- Sits under the nut of a live welding-wire coupling and keeps the nut off a steel bracket.
- Datum: the bracket's front face, toward the wire feeder, flat for at least 18 mm round the centre of a 16.5 mm hole.
- An insulating spigot, 16 mm across, stands 2.5 mm out of the hole and must not reach the nut.
- The coupling's M12 thread stands 12 mm out of the bracket. The nut is 6 mm high and 18 mm across flats, and should be fully engaged.
- Welding voltage, about 30 V with the arc burning, in metallic dust.
- One per robot; yearly need 800.

Thickness has a floor and a ceiling. A steel washer, 2 mm thick, lies between this one and the nut. Below 2.5 mm the steel would land on the spigot, and above 12 − 2 − 6 = 4 mm the nut would run off the thread. At 3 mm the steel clears the spigot by 0.5 mm, and 1 mm of thread is left beyond the nut.

The bore is 16.2 mm, so the spigot centres the washer, and the two overlap by 2.5 mm round the live thread. The outside is 34 mm, which stays on the bracket's flat and stands 6.6 mm beyond the nut's corners. With the 3 mm edge, that makes nearly 10 mm of surface for dust to bridge.

It is turned from phenolic laminate rod, which insulates and doesn't creep away under the nut as a soft plastic would.

By itself, the nut would have too little to stand on. Its chamfered face may be only 16.6 mm across, which over the 16.2 mm bore leaves a ring 0.2 mm wide, about 10 mm², and tightening would crush the laminate there. So a steel M12 washer to ISO 7092, 20 mm across and 2 mm thick, goes between this washer and the nut. That one bears on a ring 1.9 mm wide, about 108 mm², and leaves 12 − 3 − 2 − 6 = 1 mm of thread beyond the nut.

The model, in build123d:

```python
"""Coupling washer."""

import functools
import math
from collections import namedtuple
from build123d import *

LEAD_IN = 0.5
DOWEL_SLACK = 1  # each way, along a dowel's slot
PITCH = {3: 0.5, 4: 0.7, 5: 0.8, 6: 1, 8: 1.25, 10: 1.5, 12: 1.75}
WAYS = {"+X": ((1, 0, 0), (0, 1, 0)), "-X": ((-1, 0, 0), (0, 1, 0)), "+Y": ((0, 1, 0), (1, 0, 0)),
        "-Y": ((0, -1, 0), (1, 0, 0)), "+Z": ((0, 0, 1), (1, 0, 0)), "-Z": ((0, 0, -1), (1, 0, 0))}
Cut = namedtuple("Cut", "kind at d depth")  # drill, tap, ream, slot, recess or seat; at: the mouth, with Z out of the hole


def at(way, x=0, y=0, z=0):
    """A place whose Z points that way."""
    return Location(Plane((x, y, z), x_dir=WAYS[way][1], z_dir=WAYS[way][0]))


def polar(radius, angle, centre=(0, 0)):
    return centre[0] + radius * math.cos(math.radians(angle)), centre[1] + radius * math.sin(math.radians(angle))


def rounded(corners, radius=0):
    """An anticlockwise polygon (x, y[, radius]) as the circles that its outline runs round; hollow corners count negative."""
    circles = []
    for before, corner, after in zip(corners[-1:] + corners[:-1], corners, corners[1:] + corners[:1]):
        r, here = corner[2] if len(corner) > 2 else radius, Vector(corner[:2])
        a, b = (Vector(before[:2]) - here).normalized(), (Vector(after[:2]) - here).normalized()
        centre = here + (a + b) * (r / abs(b.cross(a).Z)) if r else here
        circles.append((centre.X, centre.Y, math.copysign(r, b.cross(a).Z)))
    return circles


def oblong(x0, x1, y0, y1, radius=0):
    return rounded([(x0, y0), (x1, y0), (x1, y1), (x0, y1)], radius)


def sketch(circles, axis="Z", level=0, inset=0):
    """The face inside a belt laid anticlockwise round circles (u, v, radius), square to an axis."""
    def spot(u, v):
        return {"X": (level, u, v), "Y": (u, level, v), "Z": (u, v, level)}[axis]

    circles = [(u, v, r - inset) for u, v, r in circles]
    if len(circles) == 1:
        return Face(Wire.make_circle(circles[0][2], Plane(at("+" + axis, *spot(*circles[0][:2])) * Rot(0, 0, 200))))
    pairs = list(zip(circles, circles[1:] + circles[:1]))
    out = [math.degrees(math.atan2(b[1] - a[1], b[0] - a[0]) - math.acos((a[2] - b[2]) / math.dist(a[:2], b[:2]))) for a, b in pairs]
    edges = []
    for k, (a, b) in enumerate(pairs):
        if abs(a[2]) > 1e-6:
            turn = (out[k] - out[k - 1]) % 360 - 360 * (a[2] < 0)
            edges.append(Edge.make_three_point_arc(*(spot(*polar(a[2], out[k - 1] + turn * t, a)) for t in (0, 0.5, 1))))
        ends = polar(a[2], out[k], a), polar(b[2], out[k], b)
        if math.dist(*ends) > 1e-5:
            edges.append(Edge.make_line(*(spot(*end) for end in ends)))
    return Face(Wire(edges))


def prism(circles, axis, start, end, mode=Mode.ADD):
    return extrude(sketch(circles, axis, start), end - start, dir=WAYS["+" + axis][0], mode=mode)


def chamfered(profile):
    """The corners (r, z) of a profile whose points may name a chamfer: (r, z, chamfer)."""
    corners = []
    for before, corner, after in zip(profile[-1:] + profile[:-1], profile, profile[1:] + profile[:1]):
        here = Vector(corner[:2])
        ends = [here + (Vector(p[:2]) - here).normalized() * corner[2] for p in (before, after)] if len(corner) > 2 else [here]
        corners += [(round(p.X, 4), round(p.Y, 4)) for p in ends]
    return corners


def turned(profile, place=Location(), mode=Mode.ADD):
    section = Face(Wire.make_polygon([(r, 0, z) for r, z in chamfered(profile)]))
    return revolve(place * section, Axis(place.position, Plane(place).z_dir), mode=mode)


def ring(bore, d, z0, z1, edge=0):
    lead = (edge,) if edge else ()
    return [(bore / 2, z0), (d / 2, z0, *lead), (d / 2, z1, *lead), (bore / 2, z1)]


def tap_drill(cut):
    """Diameter and full depth of the hole under a thread."""
    return round(cut.d - PITCH[cut.d] + 0.01, 1), cut.depth + 3 * PITCH[cut.d]


def slot_outline(d):
    return [(-DOWEL_SLACK, 0, d / 2), (DOWEL_SLACK, 0, d / 2)]


@functools.cache
def cutter(kind, d, depth):
    r = d / 2
    if kind == "slot":
        return Solid.extrude(sketch(slot_outline(d)), (0, 0, -depth))
    if kind == "tap":
        core, deep = tap_drill(Cut(kind, None, d, depth))
        side = [(r, 0), (r, -depth), (core / 2, -depth), (core / 2, -deep), (0, -deep - 0.18 * core)]
    elif kind == "seat":
        side = [(r + LEAD_IN, 0), (r, -LEAD_IN), (r, -depth), (0, -depth)]
    else:
        side = [(r, 0), (r, -depth), (0, -depth)]
    return Solid.revolve(Face(Wire.make_polygon([(x, 0, z) for x, z in [(0, 0), *side]])), 360, Axis.Z)


def machined(cuts):
    """Holes, slots, seats and recesses."""
    add([cut.at * cutter(cut.kind, cut.d, cut.depth) for cut in cuts], mode=Mode.SUBTRACT)


def tip(gear):
    return gear.module * (gear.teeth / 2 + 1)


def backlash(gear):
    return round(0.06 * gear.module, 2)


def hobbed(gear):
    """Involute tooth gaps, 20 degrees, with a tooth on +X."""
    pitch, angle = gear.module * gear.teeth / 2, math.radians(20)
    base, root, top = pitch * math.cos(angle), pitch - 1.25 * gear.module, tip(gear) + 0.1 * gear.module

    def flank(r, side, k):
        roll = math.acos(min(base / r, 1))
        half = (math.pi * gear.module / 2 - backlash(gear)) / 2 / pitch + math.tan(angle) - angle - math.tan(roll) + roll
        return (*polar(r, 360 * k / gear.teeth + side * math.degrees(half)), gear.z0)

    edges, foot = [], max(base, root)
    for k in range(gear.teeth):
        for side in (-1, 1):
            edges.append(Edge.make_three_point_arc(*(flank(r, side, k) for r in (foot, pitch, top))))
            if foot > root:
                edges.append(Edge.make_line(flank(root, side, k), flank(foot, side, k)))
        edges += [Edge.make_line(flank(top, -1, k), flank(top, 1, k)), Edge.make_line(flank(root, 1, k), flank(root, -1, k + 1))]
    gaps = Face(Wire.make_circle(top + 1, Plane.XY.offset(gear.z0)), [Wire(edges)])
    extrude(gaps, gear.z1 - gear.z0, dir=(0, 0, 1), mode=Mode.SUBTRACT)


BELT_PITCH = 3
BELT_CORD = 0.2
GROOVE_DEEP, GROOVE_FLOOR, GROOVE_FLANK = 1, 1.5, 25


def pulley_radius(pulley):
    return round(pulley.teeth * BELT_PITCH / math.tau - BELT_CORD, 2)


def groove(pulley, deep):
    """The corners of the groove on +X, from its floor outward."""
    floor, half = pulley_radius(pulley) - GROOVE_DEEP, GROOVE_FLOOR / 2 + deep * math.tan(math.radians(GROOVE_FLANK))
    return [(floor + deep, -half), (floor, -GROOVE_FLOOR / 2), (floor, GROOVE_FLOOR / 2), (floor + deep, half)]


def grooved(pulley):
    one = Solid.extrude(sketch(rounded(groove(pulley, GROOVE_DEEP + BELT_CORD)[::-1]), "Z", pulley.z0), (0, 0, pulley.z1 - pulley.z0))
    add([Rot(0, 0, 360 * k / pulley.teeth) * one for k in range(pulley.teeth)], mode=Mode.SUBTRACT)


KEYS = {8: (2, 2, 1.2, 1), 10: (3, 3, 1.8, 1.4), 14: (5, 5, 3, 2.3), 19: (6, 6, 3.5, 2.8)}


def key_outline(shaft, z0, z1):
    r = KEYS[shaft][0] / 2
    return [(0, z0 + r, r), (0, z1 - r, r)]


def keyseat(shaft, z0, z1):
    prism(key_outline(shaft, z0, z1), "X", shaft / 2 - KEYS[shaft][2], shaft / 2 + 0.2, Mode.SUBTRACT)


def keyway(shaft, z0, z1):
    prism(oblong(0, shaft / 2 + KEYS[shaft][3], -KEYS[shaft][0] / 2, KEYS[shaft][0] / 2), "Z", z0, z1, Mode.SUBTRACT)


COUPLING_BUSH_D, COUPLING_SPIGOT, COUPLING_BUSH_T = 34, 16, 3


def turned_part(profile, gear=None, cuts=(), seats=(), way=None, pulley=None):
    """seats: key seats (shaft diameter, z0, z1); way: the same for a keyway in the bore."""
    with BuildPart() as part:
        turned(profile)
        for seat in seats:
            keyseat(*seat)
        if way:
            keyway(*way)
        if cuts:
            machined(cuts)
        if gear:
            hobbed(gear)
        if pulley:
            grooved(pulley)
    return part.part


# A steel M12 washer, 20x2, lies between it and the nut
COUPLING_WASHER_PART = dict(profile=ring(COUPLING_SPIGOT + 0.2, COUPLING_BUSH_D, 0, COUPLING_BUSH_T))

result = turned_part(**COUPLING_WASHER_PART)
```
